The user turns a 630 A switch with this part. X runs right from the shaft's axis; heights count from the front of the hub's disc.

- Hub: disc 82 mm across; on it a ribbed frame 8 high and 30 wide, from X -24 to +36, takes the torque. Two tapping screws 4.2 come from behind, 27 mm above and below the axis, 18.5 mm deep.
- Second arm, on the left: a plug 27.3 wide, from height 41 to 59.6, reaching in to X -14. One 2.9 mm screw at X -35, driven from the front.
- Padlock slide: 4.5 mm thick; its tab, 24 x 16 from X 0 to 24, lies flush in the front and pulls out 15 mm. Its spring, 10 mm wide, pushes against the front wall at X 34.
- Peak torque 15.5 N m; at most 200 N by hand. It must bear 200 N at the arm's end, and 50 N m with a hand at each arm.
- Height up to 70; hosed down, touched, so insulating.

A dome of 41 mm radius closes the 82 mm disc, and one long arm reaches 140 mm to the right. Near its end the hand needs 15.5 / 0.13 = 120 N.

The part is injection moulded in PA6-GF30, hollow from behind, with 3 mm walls and a 3.8 mm roof. At 200 N the arm's root sees about 7 MPa. With a hand at each arm, 50 N m take 50 / 0.28 = 180 N at either end, so the root sees no more. Three cross ribs stiffen the open channel. The arm's underside stands 38 to 44 mm up, so fingers can close round it.

The arm's side walls run on through the dome, where the hub's frame bears on them; the two screws only hold hub and handle together. At 50 N m the frame, 60 mm long, presses on the walls near its ends. If 10 x 8 mm bear at each, the forces stand 50 mm apart: 50 / 0.05 = 1000 N each, or 12.5 MPa.

On the left a short arm ends in a tapered socket, formed by a slide. The screw at X -35 goes in through a hole in the roof and clamps the plug to the socket's floor. The left hand's 180 N, 112 mm out from the plug's middle, put 20 N m on the socket. Its mouth and inner end, about 20 mm apart, take some 20 / 0.02 = 1000 N each, about 6 MPa if 10 x 16 mm bear. Whether its 3 mm side walls also stand the bending, a moulded handle must still show at 50 N m.

The tab's window is wider along its upper edge, for a fingernail. Two ribs guide the slide, and a cross on the roof centres its spring.

The model, in build123d:

```python
"""Handle."""

from functools import cache
from math import radians, tan
from build123d import *

DRAFT = 1
BORE_DRAFT = 0.5
ROOT_R, EDGE_R = 1, 1
WALL_R, RIB_ROOT_R = 1.5, 0.4  # inside mouldings, between walls and at thin ribs
PLAY = 0.2  # a side, round what sits or runs in a moulding
SEAT_PLAY = 0.3  # a side, round what is screwed down in a moulding
END_PLAY = 0.4  # lengthwise, for what lies between two pieces
SIDES = (-1, 1)
CROSSED = (0, 90)
WIDTH = 360
DEPTH = 201
OVERALL_DEPTH = 299
MARK_DEPTH = 0.3
BEZEL_H = 34
SCREW_BOSS_D = 9
SCREW_PILOT = 3.6
HANDLE_Z = BEZEL_H + 0.5
HANDLE_H = OVERALL_DEPTH - DEPTH - HANDLE_Z
DOME_R, HANDLE_WALL, HANDLE_ROOF, HANDLE_DRAFT, CROWN_R, HANDLE_EDGE_R = 41, 3, 3.8, 1.5, 110, 2
ARM_L, ARM_HALF, TIP_HALF, TIP_BOW, TIP_R, TIP_INNER_R = 137, 18.3, 14, 3.5, 4.5, 2.5
ARM_ROOT_Z, ARM_TIP_Z, SWEEP_FOOT_X, SWEEP_X, SWEEP_R = 38, 44, 43, 49, 22
SEAM_X, SEAM, CREASE_W = -43, 0.5, 1
THROAT_X, THROAT_Z, THROAT_R = -28, 37.7, 1.5  # the short arm's underside
ROOF_Z = HANDLE_H - HANDLE_ROOF
ARM_RIBS, ARM_RIB_T = (62, 86, 110), 2.2
PLUG_W = 27.5
PLUG_Z = 41
SOCKET_END = -13
PLUG_ROOT_R = 0.8
PLUG_LEAD = 0.6
JOINT_SCREW_X, JOINT_HOLE_D, JOINT_MOUTH_D = -35, 6.5, 10
JOINT_BOSS_W, JOINT_BOSS_Z, JOINT_PILOT = 6.2, 35, 2.3
HUB_SCREW_Y = 27
HUB_PILOT_L = 26.5
TAB_L = 24
TAB_W = 16
NAIL_SLIT = 0.8
SLIDE_T = 4.5
SLIDE_STOP_W = 4
SLIDE_LEDGE_Z = 33
SLIDE_SPRING_X = 34
SLIDE_SPRING_D = 10
SPRING_PEG_L = 5
SPRING_CROSS = (7.8, 1.8)


def rect(w, h, r=0, at=((0, 0),), turn=0):
    with BuildSketch() as sketch:
        with Locations(*at):
            RectangleRounded(w, h, r, turn) if r else Rectangle(w, h, turn)
    return sketch.sketch


def disc(d, at=((0, 0),)):
    with BuildSketch() as sketch:
        with Locations(*at):
            Circle(d / 2)
    return sketch.sketch


def outline(*corners, r=0):
    with BuildSketch() as sketch:
        with BuildLine():
            Polyline(*corners, close=True)
        make_face()
        if r:
            fillet(sketch.vertices(), r)
    return sketch.sketch


def pad(sketch, z0, z1, taper=0, mode=Mode.ADD):
    """Extrudes the sketch from z0 to z1; with a taper it narrows toward z1, with a negative one it widens."""
    neutral = Plane((0, 0, z0), z_dir=(0, 0, z1 - z0))
    solids = extrude(Pos(0, 0, z0) * sketch, abs(z1 - z0), dir=neutral.z_dir, mode=Mode.PRIVATE).solids()
    if taper:
        solids = [s.draft(s.faces().filter_by(Plane.XY, reverse=True), neutral, taper) for s in solids]
    add(solids, mode=mode)


def pocket(sketch, z0, z1, taper=0):
    pad(sketch, z0, z1, taper, Mode.SUBTRACT)


def through(sketch, plane, width, mode=Mode.ADD):
    """Extrudes the sketch evenly to both sides of the plane."""
    extrude(plane * sketch, width / 2, both=True, mode=mode)


def sharp_edges(part, sense):
    """The edges at which two faces meet in a ridge (sense 1) or in a hollow (sense -1)."""
    def sharp(edge):
        (first, along), (second, _) = sides[edge]
        return sense * first.normal_at(along @ 0.5).cross(second.normal_at(along @ 0.5)).dot(along % 0.5) > 0.2

    sides = {}
    for face in part.faces():
        for edge in face.edges():
            sides.setdefault(edge, []).append((face, edge))
    return ShapeList(edge for edge in sides if len(sides[edge]) == 2 and sharp(edge))


def inside_corners(part):
    return sharp_edges(part, -1)


def room_corners(room, mouth):
    """The sharp edges of a room that is cored out, but for those of its mouth at that height."""
    return sharp_edges(room, 1).filter_by(lambda e: abs(e.center().Z - mouth) > 0.001)


def both_sides(half):
    """A line that is symmetric about X = 0, from its right half."""
    return [(-x, y) for x, y in reversed(half)] + half


def mirrored(x, y):
    return sorted({(sx * x, sy * y) for sx in SIDES for sy in SIDES})


def cushion(x, y, bow_x, bow_y, r):
    """A rectangle with its corners at x, y, whose sides bow out to bow_x and bow_y."""
    with BuildSketch() as sketch:
        with BuildLine():
            for s in SIDES:
                ThreePointArc((s * x, -s * y), (s * bow_x, 0), (s * x, s * y))
                ThreePointArc((s * x, s * y), (0, s * bow_y), (-s * x, s * y))
        make_face()
        fillet(sketch.vertices(), r)
    return sketch.sketch


def handle_plan(inset, r):
    return cushion(ARM_L - inset, TIP_HALF - inset, ARM_L + TIP_BOW - inset, ARM_HALF - inset, r)


@cache
def handle_bar():
    """Both arms as one solid bar with a crowned face."""
    with BuildPart() as bar:
        pad(handle_plan(0, TIP_R), 0, HANDLE_H + 1, HANDLE_DRAFT)
        through(disc(2 * CROWN_R, [(0, HANDLE_H - CROWN_R)]), Plane.YZ, WIDTH, Mode.INTERSECT)
        fillet(bar.faces().sort_by(Axis.Z)[-1].edges(), HANDLE_EDGE_R)
    return bar.part


@cache
def handle_channel():
    """The room inside the bar, open at the back and divided by ribs."""
    ribs = [(s * x, 0) for x in ARM_RIBS for s in SIDES]
    with BuildPart() as channel:
        pad(handle_plan(HANDLE_WALL, TIP_INNER_R), 0, ROOF_Z, HANDLE_DRAFT)
        pocket(rect(ARM_RIB_T, 2 * DOME_R, at=ribs), ROOF_Z, 0, BORE_DRAFT)
    return channel.part


def handle_side():
    """The long arm sweeps down to the level of the hub's disc; the short one stands out over the dome."""
    tip, top = ARM_L + TIP_BOW, HANDLE_H + 1
    with BuildSketch() as side:
        with BuildLine():
            FilletPolyline((SWEEP_FOOT_X, 0), (SWEEP_X, ARM_ROOT_Z), (tip, ARM_TIP_Z), radius=SWEEP_R)
            Polyline((tip, ARM_TIP_Z), (tip, top), (SEAM_X, top), (SEAM_X, ARM_ROOT_Z))
            FilletPolyline((SEAM_X, ARM_ROOT_Z), (THROAT_X, THROAT_Z), (THROAT_X, 0), radius=THROAT_R)
            Line((THROAT_X, 0), (SWEEP_FOOT_X, 0))
        make_face()
    return side.sketch


def lengthwise(section, x0, x1, taper):
    """The section, drawn out from x0 to x1 and narrowing as it goes."""
    with BuildPart() as bar:
        pad(section, x0, x1, taper)
    return Plane.YZ * bar.part


def plug(play, end):
    """The second arm's tapered plug; without play, its socket in the short arm."""
    half, top = PLUG_W / 2 - play, ROOF_Z - play
    with BuildSketch() as section:
        add(outline(*both_sides([(half, PLUG_Z), (half - (top - PLUG_Z) * tan(radians(DRAFT)), top)])))
        fillet(section.vertices(), WALL_R)
    with BuildPart() as bar:
        add(lengthwise(section.sketch, SEAM_X - SEAM, end, BORE_DRAFT))
        fillet(bar.faces().sort_by(Axis.X)[-1].edges(), PLUG_ROOT_R)
    return bar.part


def handle_room():
    """The hollow of dome and long arm. The arm's walls run on through the dome, where the hub's frame bears on them."""
    throat, socket, floor = THROAT_X + ARM_RIB_T, SOCKET_END + ARM_RIB_T, PLUG_Z - HANDLE_WALL
    lean = floor * tan(radians(DRAFT))
    side = outline((throat - lean, 0), (2 * ARM_L, 0), (2 * ARM_L, ROOF_Z), (socket + lean, ROOF_Z), (socket, floor), (throat, floor))
    with BuildPart() as cheeks:
        Sphere(DOME_R - HANDLE_WALL, arc_size1=0, align=None)
        pocket(rect(2 * DOME_R, 2 * ARM_HALF - EDGE_R, at=[(THROAT_X + DOME_R, 0)]), 0, DOME_R, -BORE_DRAFT)
        pocket(disc(SCREW_BOSS_D, mirrored(0, HUB_SCREW_Y)), 0, DOME_R, -BORE_DRAFT)
        fillet(room_corners(cheeks, 0), ROOT_R)
    with BuildPart() as room:
        add(handle_channel())
        through(side, Plane.XZ, 2 * DOME_R, Mode.INTERSECT)
        pocket(rect(HANDLE_WALL / 2, 2 * DOME_R, at=[(DOME_R, 0)]), 0, ROOF_Z, -DRAFT)
        fillet(room_corners(room, 0), WALL_R)
        add(cheeks.part)
    return room.part


drilled = True

joint, boss_h = [(JOINT_SCREW_X, 0)], PLUG_Z - JOINT_BOSS_Z
wall, blade = ARM_HALF - HANDLE_WALL, SLIDE_T / 2 + PLAY
boss = rect(JOINT_BOSS_W, boss_h, HANDLE_EDGE_R, [(0, JOINT_BOSS_Z + boss_h / 2)])
crease = rect(2 * DOME_R, 2 * HANDLE_ROOF, at=[(0, HANDLE_H)]) - disc(2 * CROWN_R, [(0, HANDLE_H - CROWN_R - MARK_DEPTH)])
with BuildPart() as handle:
    add(handle_bar())
    through(handle_side(), Plane.XZ, 2 * DOME_R, Mode.INTERSECT)
    Sphere(DOME_R, arc_size1=0, align=None)
    fillet(inside_corners(handle), ROOT_R)
    through(crease, Plane.YZ, CREASE_W, Mode.SUBTRACT)
    add(handle_room(), mode=Mode.SUBTRACT)
    pocket(disc(SCREW_PILOT, mirrored(0, HUB_SCREW_Y)), 0, HUB_PILOT_L, BORE_DRAFT)
    # A screw, reached through the roof, clamps the second arm's plug to the floor of the socket
    add(plug(0, SOCKET_END), mode=Mode.SUBTRACT)
    chamfer(handle.faces().sort_by(Axis.X)[0].inner_wires().edges(), PLUG_LEAD)
    add(lengthwise(boss, THROAT_X, JOINT_SCREW_X - JOINT_BOSS_W / 2, DRAFT))
    pocket(disc(JOINT_HOLE_D, joint), HANDLE_H, ROOF_Z - ROOT_R, DRAFT)
    pocket(disc(JOINT_MOUTH_D, joint), HANDLE_H, HANDLE_H - HANDLE_WALL, 45)
    if drilled:
        pocket(disc(JOINT_PILOT, joint), ROOF_Z, JOINT_BOSS_Z)
    # Two ribs guide the padlock slide; its window leaves a slit for a fingernail along the upper edge
    pad(rect(ARM_RIB_T, wall - blade, at=[(TAB_L + SLIDE_STOP_W / 2, s * (wall + blade) / 2) for s in SIDES]), ROOF_Z, SLIDE_LEDGE_Z, BORE_DRAFT)
    rib_roots = inside_corners(handle).filter_by_position(Axis.X, TAB_L + END_PLAY, TAB_L + SLIDE_STOP_W).filter_by(Axis.X, reverse=True)
    fillet(rib_roots.filter_by_position(Axis.Z, SLIDE_LEDGE_Z + ROOT_R, HANDLE_H), RIB_ROOT_R)
    pocket(rect(TAB_L + 2 * SEAT_PLAY, TAB_W + 2 * SEAT_PLAY + NAIL_SLIT, at=[(TAB_L / 2, NAIL_SLIT / 2)]), HANDLE_H, ROOF_Z, DRAFT)
    # A flat seat and a cross for the slide's spring
    pocket(disc(SLIDE_SPRING_D + PLAY, [(SLIDE_SPRING_X, 0)]), ROOF_Z, ROOF_Z - WALL_R, -DRAFT)
    for turn in CROSSED:
        pad(rect(*SPRING_CROSS, at=[(SLIDE_SPRING_X, 0)], turn=turn), ROOF_Z, ROOF_Z - SPRING_PEG_L, DRAFT)

result = handle.part
```
